- Carries a gas injector, and steadies the mixing tube in front of it.
- Datum: the face that seals on the gas manifold, z = 0, pointing along the jet.
- Manifold: M10 x 1 thread, 13 mm deep, with a 1 mm sealing washer.
- Injector: M6 x 0.75 with a 7.5 mm stub. It seats on a washer at z 20.
- Mixing tube: its end has an 11.2 mm bore from z 8 to z 18. An M4 set screw presses in at z 13.
- The tube's far seal, 60 mm on from the set screw, may stand 2.4 mm off the axis. The tube must follow it, and slide forward off the holder for a change of injector.
- Propane at 37 mbar, tested at 150 mbar; warm and greasy.
- 1,500 a year.

A rigid fit would bend the mixing tube whenever its far end stood off. So the holder touches it only on a narrow land, 11 mm across and 4 mm wide, centred under the set screw at z 13. With 0.2 mm of play over 4 mm, the tube can tilt by 0.05, or 3 mm at its far seal; 2.4 is asked. The rest of the nose is 10 mm across and clears the bore, and the tube slides straight off it.

Hexagon brass bar, 14.29 mm across flats, gives the spanner its grip and turns quickly. Brass also seals well on a soft washer and doesn't rust onto the injector.

The M10 stub is 12 mm long and has a 2 mm relief, so the hexagon pulls down flat. A 5.2 mm bore runs through, and is tapped M6 x 0.75 for 8 mm at the tip. The nose ends at z 20, where the injector seats.

The model, in build123d:

```python
"""Injector holder. The venturi swivels on the narrow land of its nose."""

import math
from build123d import *

VENTURI_FLOOR = 10
VENTURI_GAP = 2
PORT_M = 10
LEAD_IN = 0.5
HEX_AF, HEX_L, STUB_L, RELIEF_L, JET_M, JET_DRILL, JET_THREAD = 14.287, 6, 12, 2, 6, 5.2, 8  # jets M6 x 0.75
NOSE_D = 10
NOSE_L = 14
LAND_D, LAND_W = 11, 4
LAND_FROM, LAND_TO = (HEX_L + VENTURI_GAP + (VENTURI_FLOOR + side * LAND_W) / 2 for side in (-1, 1))


def outline(plane, *corners):
    """A polygon of corners (x, y), or (x, y, radius) where it is rounded."""
    with BuildSketch(plane) as sketch:
        with BuildLine():
            Polyline([c[:2] for c in corners], close=True)
        make_face()
        for x, y, radius in (c for c in corners if len(c) == 3):
            fillet(sketch.vertices().sort_by_distance((x, y, 0))[0], radius)
    return sketch.sketch


def half_section(*corners):
    """A turned piece's section, as diameters and heights."""
    return outline(Plane.XZ, *[(d / 2, z) for d, z in corners])


def hexagon(across_flats, z=0):
    with BuildSketch(Plane.XY.offset(z)) as sketch:
        RegularPolygon(across_flats / 2, 6, major_radius=False)
    return sketch.sketch


def male_thread(d, pitch, shoulder, tip, relief=RELIEF_L):
    """The corners of a thread from its shoulder to its tip, with a relief and a chamfer."""
    way, root = math.copysign(1, tip - shoulder), round(d - 1.4 * pitch, 1)
    return [(root, shoulder), (root, shoulder + way * relief), (d, shoulder + way * relief), (d, tip - way * (d - root) / 2), (root, tip)]


def hex_fitting(across_flats, section):
    """A piece turned from hexagon bar."""
    low, high = min(z for _, z in section), max(z for _, z in section)
    with BuildPart() as fitting:
        extrude(hexagon(across_flats, low), high - low)
        revolve(half_section(*section), Axis.Z, mode=Mode.INTERSECT)
    return fitting.part


tip, over = HEX_L + NOSE_L, 2 * HEX_AF

result = hex_fitting(HEX_AF, [
    (JET_DRILL, -STUB_L), *male_thread(PORT_M, 1, 0, -STUB_L)[::-1], (over, 0), (over, HEX_L), (NOSE_D, HEX_L),
    (NOSE_D, LAND_FROM), (LAND_D, LAND_FROM), (LAND_D, LAND_TO), (NOSE_D, LAND_TO + (LAND_D - NOSE_D) / 2), (NOSE_D, tip - LEAD_IN),
    (NOSE_D - 2 * LEAD_IN, tip), (JET_M, tip), (JET_M, tip - JET_THREAD), (JET_DRILL, tip - JET_THREAD)])
```
